- Closes the underside of a servo and shields its circuit board.
- Datum: outer underside z = 0, centre x = y = 0; mm.
- The body above is 23 × 12, corners R1, joint at z 4.6. Two tongues, 6 long at x 4.8 and 10.36 over their outsides, reach down to z 2.9; a key on each, 2 long, reaches z 2.2.
- Board: x −10 to 9.6, 9.8 wide, underside z 2.1, parts beneath; 1.1 lead cores run under it at z 1.5.
- A self-adhesive PET film, 17.5 × 8.4 × 0.125, lies on the cover's floor and insulates it from the board's parts.
- Motor at x −5.15: 11.5 across down to z 4.0, then 11.2 down to z 2.9.
- Rubber lead seal at the +x end: waist 4.6 wide; flange 6.6 wide, 0.8 to 1.8 inside the end face; toes reach 2.7. It must be squeezed from a free height of 4.5.
- Screws M1.4 × 20 at (±10.4, ±4.9), heads 2 × 0.5, tips at z 20.8.
- Must pass a 23.5 × 12.5 opening; hard landings.
- 10,000 pieces yearly.

The cover is milled from 6061-T6 in two set-ups, one for each side. Its 0.8 mm walls leave a 10.4 mm room, which takes the tongues with 0.02 mm a side. The floor is 0.5 mm thick.

A 0.7 mm ledge stands 0.15 mm below the board's rim and catches it in a hard landing. Inside the ledge the room drops to the floor, for the parts and the lead.

The motor is nearly as wide as the cover. Its 11.54 mm clearance therefore cuts into the walls from z 2.4 up. It would leave only 0.23 mm at the thinnest, so a window 3.2 mm wide is cut through there on each side. At the lead end a 4.6 mm notch takes the seal's waist, and a pocket behind the wall traps its flange. Floor to joint is 4.1 mm, so the seal is squeezed by 0.4 mm.

The corners are relieved by 0.8 mm, which puts the screw heads 0.3 mm inside the underside.

The model, in build123d:

```python
"""Bottom cover."""

from build123d import *

LENGTH = 23
WIDTH = 12
CORNER_R = 1
COVER_H = 4.6
EDGE = 0.1
SCREW_X, SCREW_Y, SCREW_HOLE = 10.4, 4.9, 1.5
SCREWS = [(sx * SCREW_X, sy * SCREW_Y) for sx in (-1, 1) for sy in (-1, 1)]
OUTPUT_X = 5.85
CENTRE_X = OUTPUT_X - 6.1
MOTOR_X = CENTRE_X - 4.9
PASSING = 0.15
DECK_SCALLOP_R = 1.4
DECK_BLEND_R = 1.2
WINDOW_W, Z_WINDOW = 3.2, 2.4
MOTOR_BORE = 11.54
TONGUE_H = 1.7
RELIEF_R, RELIEF_H = 1.25, 0.8
COVER_WALL, COVER_FLOOR, LEDGE_W = 0.8, 0.5, 0.7
BOARD_T = 0.8
Z_BOARD = COVER_H - TONGUE_H - BOARD_T
Z_LEDGE = Z_BOARD - PASSING  # the ledge catches the board in a knock
GROMMET_W = 4.6
FLANGE_W = 6.6
POCKET_L = 2.7
POCKET_R = 1.1
UP = (Align.CENTER, Align.CENTER, Align.MIN)


def level(z):
    return Plane.XY.offset(z)


def rim_at(part, z):
    """The outer edges of the flat faces at height z."""
    faces = [f for f in part.faces().filter_by(Plane.XY) if abs(f.center().Z - z) < 1e-6]
    return [e for f in faces for e in f.outer_wire().edges()]


def scalloped(inset, scallop_r, blend_r):
    """The case's outline, drawn in by inset and led round the four screws."""
    with BuildSketch() as outline:
        Rectangle(LENGTH - 2 * inset, WIDTH - 2 * inset)
        with Locations(*SCREWS):
            Circle(scallop_r, mode=Mode.SUBTRACT)
        fillet(outline.vertices(), blend_r)
    return outline.sketch


def cover_room(inset=0):
    return scalloped(COVER_WALL + inset, DECK_SCALLOP_R + inset, DECK_BLEND_R)


def motor_seat():
    """The motor nearly fills the case's width: its bore opens into a window on either side."""
    with BuildSketch() as seat:
        with Locations((MOTOR_X, 0)):
            Circle(MOTOR_BORE / 2)
            Rectangle(WINDOW_W, WIDTH + 2)
    return seat.sketch


def grommet_pocket():
    with BuildSketch() as pocket:
        with Locations((LENGTH / 2 - COVER_WALL - POCKET_L / 2, 0)):
            RectangleRounded(POCKET_L, FLANGE_W, POCKET_R)
    return pocket.sketch


with BuildPart() as cover:
    with BuildSketch():
        RectangleRounded(LENGTH, WIDTH, CORNER_R)
    extrude(amount=COVER_H)
    chamfer(rim_at(cover, 0) + rim_at(cover, COVER_H), EDGE)
    # room for the board, with a lead-in for the tongues and a ledge under its rim
    extrude(level(Z_LEDGE) * cover_room(), COVER_H, dir=(0, 0, 1), mode=Mode.SUBTRACT)
    chamfer(cover.faces().sort_by(Axis.Z)[-1].inner_wires()[0].edges(), EDGE)
    extrude(level(COVER_FLOOR) * cover_room(LEDGE_W), COVER_H, dir=(0, 0, 1), mode=Mode.SUBTRACT)
    extrude(level(Z_WINDOW) * motor_seat(), COVER_H, dir=(0, 0, 1), mode=Mode.SUBTRACT)
    # pocket and notch for the grommet
    extrude(level(COVER_FLOOR) * grommet_pocket(), COVER_H, dir=(0, 0, 1), mode=Mode.SUBTRACT)
    with Locations((LENGTH / 2, 0, COVER_FLOOR)):
        Box(4 * COVER_WALL, GROMMET_W, COVER_H, align=UP, mode=Mode.SUBTRACT)
    # corners relieved for the screw heads
    with BuildSketch():
        with GridLocations(2 * (SCREW_X + RELIEF_R), 2 * (SCREW_Y + RELIEF_R), 2, 2):
            RectangleRounded(4 * RELIEF_R, 4 * RELIEF_R, RELIEF_R)
    extrude(amount=RELIEF_H, mode=Mode.SUBTRACT)
    with Locations(*SCREWS):
        Hole(SCREW_HOLE / 2)

result = cover.part
```
